A toy dinosaur's tail turns on a ball fixed to the body and must stay where the child leaves it. This is its right half, 120,000 a year.

Datum: ball centre and mid-plane; x toward the tip, z up, mm.

- Ball 12.8 across. Its stem runs toward the body as a cone, 7.3 across at the ball and widening 9° a side. The tail swings 20° every way.
- The ball has two lugs, above and below, each 4 thick along x, 67° wide and 0.55 proud. They run between the two halves' cups and limit the twist, so the cups and the root's inside must leave them free.
- A soft ring pad, 5.4 across and 1.5 thick, presses on the ball's right side and needs 0.2 of squeeze.
- The body's socket round the tail's root is a sphere of radius 9.25.
- The left half has a 4.2 spigot, 0.8 proud, with a 1.6 pilot at (10.6, 1.1), and a 1.7 pin, 1.5 proud, at (19.5, 6).
- 25 N at the tip, about 35 from the ball.

The tail must close round a ball, so it is split lengthwise and moulded in ABS. The wall is about 1.4 mm. The core stops at x = 25, which leaves the slender tip solid where a pull acts.

The root is a sphere of 8.6 mm radius, 0.65 mm clear of the body's socket. Inside it a cup follows the ball with 0.05 mm of play. A pocket 5.6 mm across and 1.3 mm deep beyond the ball's surface takes the pad and gives its 0.2 mm of squeeze. The mouth round the stem is a cone at 29°, the stem's 9° plus 20° of swing, so its rim is the stop.

One screw draws the halves together, in a well with a 1.3 mm floor, close behind the ball that it has to clamp. A 1.8 mm hole farther out takes the left half's pin and keeps the tips in line. Two grooves and a band 0.4 mm proud decorate the outside.

CAD program (CadQuery, mm):

```python
"""Tail right."""

import math
import cadquery as cq

TAIL_SWING = 20
TAIL_ROWS = ((-2, -9.2, 9.4, 9.3, 2, 0), (1, -8.8, 8.6, 8.7, 2, 0), (5, -8.2, 7.7, 7.7, 2, 0), (10, -5.8, 7.4, 6.3, 2, 0), (16, -1.4, 8.8, 4.9, 2, 0),
             (22, 3.4, 11.5, 3.7, 2, 0), (27, 7.6, 15.2, 2.9, 2, 0), (30.9, 12.6, 17.8, 2, 2, 0), (31.1, 15.1, 15.9, 0.4, 2, 0))
TAIL_ROOM = ((-2, -7.8, 8, 7.9, 2, 0), (1, -7.4, 7.2, 7.3, 2, 0), (5, -6.8, 6.4, 6.3, 2, 0), (10, -4.2, 6.1, 4.9, 2, 0), (16, 0.3, 7.4, 3.5, 2, 0),
             (21, 4.2, 9.4, 2.5, 2, 0), (24.8, 7.6, 11.6, 1.6, 2, 0), (25, 9.3, 10.1, 0.4, 2, 0))
RIB = 1.3
DRAFT = 1
PLAY = 0.2
CLEAR = 2.2
WELL = 4.2
BOSS = 4.2
SCREW_FLOOR = 1.3
BALL_R = 6.4
STEM_D = 5.6
STEM_FLARE = 9
ROOT_R = 8.6
CUP_R = 5.3
PAD_D = 5.4
PAD_T = 1.5
TAIL_SQUEEZE = 0.2
GROOVE = (0.5, 0.3)
TAIL_RINGS, TAIL_BAND = ((12.2, -8), (18.6, -14)), (4.8, 7, 0.4)  # rings: x and lean; band: from, to, proud
TAIL_SCREW, TAIL_PIN = (10.6, 1.1), (19.5, 6)


def polar(r, angle, about=(0, 0)):
    return about[0] + r * math.cos(math.radians(angle)), about[1] + r * math.sin(math.radians(angle))


def row_at(rows, t):
    """The row at t (0 to 1) on the cubic spline that the rows steer."""
    last = len(rows) - 3
    knots, t = [0, 0, 0, *range(last + 1), last, last, last], t * last
    span = min(max(int(t), 0), last - 1)
    near = list(rows[span:span + 4])
    for level in (1, 2, 3):
        for j in range(3, level - 1, -1):
            share = (t - knots[span + j]) / (knots[span + j + 4 - level] - knots[span + j])
            near[j] = [a + (b - a) * share for a, b in zip(near[j - 1], near[j])]
    return near[3]


def skin_point(rows, t, angle):
    x, low, high, half, full, lift = row_at(rows, t)
    c, s = math.cos(angle), math.sin(angle)
    k = (abs(c) ** full + abs(s) ** full) ** (-1 / full)
    return cq.Vector(x, half * c * k, (low + high) / 2 + (high - low) / 2 * (s * k + lift * (1 - (s * k) ** 2)))


def skin(rows, wall=0.0, count=24, around=20):
    """A smooth body lofted along X; with wall, the body that lies so far inside it."""
    fine = [row_at(rows, k / 200) for k in range(201)]
    run = [0]
    for a, b in zip(fine, fine[1:]):
        run.append(run[-1] + math.hypot(b[0] - a[0], max(abs(q - p) for p, q in zip(a[1:4], b[1:4]))))
    sections = []
    for i in range(count):
        s = run[-1] * i / (count - 1)
        k = min(sum(r <= s for r in run) - 1, 199)
        t, ring = (k + (s - run[k]) / (run[k + 1] - run[k])) / 200, []
        for j in range(around):
            a = math.radians(360 * j / around)
            across = skin_point(rows, t, a + 0.02) - skin_point(rows, t, a - 0.02)
            along = skin_point(rows, t + 0.002, a) - skin_point(rows, t - 0.002, a)
            ring.append(skin_point(rows, t, a) - across.cross(along).normalized() * wall)
        if i in (0, count - 1):
            x = sum(p.x for p in ring) / around
            ring = [cq.Vector(x, p.y, p.z) for p in ring]
        way = ((ring[1] - ring[-1]) * 8 - (ring[2] - ring[-2])) * (1 / 12)
        edge = cq.Edge.makeSpline([*ring, ring[0]], tangents=[way, way], parameters=list(range(around + 1)), scale=False)
        sections.append(cq.Wire.assembleEdges([edge]))
    return cq.Workplane(obj=cq.Solid.makeLoft(sections))


def block(x0, x1, y0, y1, z0, z1):
    return cq.Workplane(origin=(x0, y0, z0)).box(x1 - x0, y1 - y0, z1 - z0, centered=False)


def rod(at, d, start, end, draft=0):
    """A pin or hole toward -Y, d across at start and narrowing by the draft toward end."""
    base = cq.Plane(origin=(at[0], -start, at[1]), xDir=(0.6, 0, 0.8), normal=(0, -1, 0))
    length = end - start
    if draft:
        solid = cq.Solid.makeCone(d / 2, d / 2 - length * math.tan(math.radians(draft)), length)
    else:
        solid = cq.Solid.makeCylinder(d / 2, length)
    return cq.Workplane(obj=solid.moved(cq.Location(base)))


def ball(radius):
    return cq.Workplane(cq.Plane(origin=(0, 0, 0), xDir=(0, 1, -0.3), normal=(0, 0.3, 1))).sphere(radius)


def stem_angle(radius):
    """Half the angle that the stem takes up, so far from the ball's centre."""
    return math.degrees(math.asin(STEM_D / 2 / radius)) + STEM_FLARE


def cup(swing):
    """The seat that a shell closes on the ball, as deep as the stem's swing and its blend allow."""
    rim = CUP_R * math.tan(math.radians(stem_angle(BALL_R) + swing + 2))
    profile = [(0, 0), (CUP_R, -rim), (CUP_R + 0.2, -14), (0, -14)]
    return cq.Workplane("XY").polyline(profile).close().revolve(360, (0, 0), (0, 1))


def tail_mouth():
    """The stem swings in it; its rim stops the tail."""
    flank = TAIL_SWING + STEM_FLARE
    rim = polar(STEM_D / 2 + 0.03, -flank)
    near, far = polar(5, 90 - flank, rim), polar(13, 90 - flank, rim)
    profile = [(-near[1], 0), (-near[1], near[0]), (-far[1], far[0]), (-far[1], 0)]
    return cq.Workplane("XY").polyline(profile).close().revolve(360, (0, 0), (1, 0))


behind = block(0, 40, -20, 20, -20, 30)
body = skin(TAIL_ROWS)

room = (
    skin(TAIL_ROOM).intersect(behind)
    .union(ball(ROOT_R - RIB).cut(behind))
    .cut(cup(TAIL_SWING))
    .cut(rod(TAIL_PIN, 4, 0, 9, -DRAFT))
)

half = body.intersect(behind).union(ball(ROOT_R).cut(behind))
half = half.union(block(*TAIL_BAND[:2], -12, 12, -12, 14).intersect(skin(TAIL_ROWS, -TAIL_BAND[2])))
groove_floor = skin(TAIL_ROWS, GROOVE[1])
for x, lean in TAIL_RINGS:
    ring = block(-GROOVE[0] / 2, GROOVE[0] / 2, -12, 12, -12, 14).rotate((0, 0, 0), (0, 1, 0), lean).translate((x, 0, 0))
    half = half.cut(ring.cut(groove_floor))
half = half.cut(room).cut(tail_mouth())
half = half.intersect(block(-90, 90, -60, 0, -90, 130))

# a well that takes the spigot and the screw's head
half = half.union(rod(TAIL_SCREW, WELL + 2.2, 0, 22, -0.6).intersect(skin(TAIL_ROWS, 0.7)))
half = (
    half.cut(rod(TAIL_SCREW, WELL, 0.8 + SCREW_FLOOR, 25, -0.6))
    .cut(rod(TAIL_SCREW, CLEAR, 0, 3))
    .cut(rod(TAIL_SCREW, BOSS + PLAY, -1, 0.8))
)

# the ball's seat and its pad
half = (
    half.cut(ball(BALL_R + 0.05))
    .cut(rod((0, 0), PAD_D + PLAY, 0, 12).intersect(ball(BALL_R + PAD_T - TAIL_SQUEEZE)))
    .cut(rod(TAIL_PIN, 1.8, -1, 1.9))
)

result = half.mirror("XZ")
```
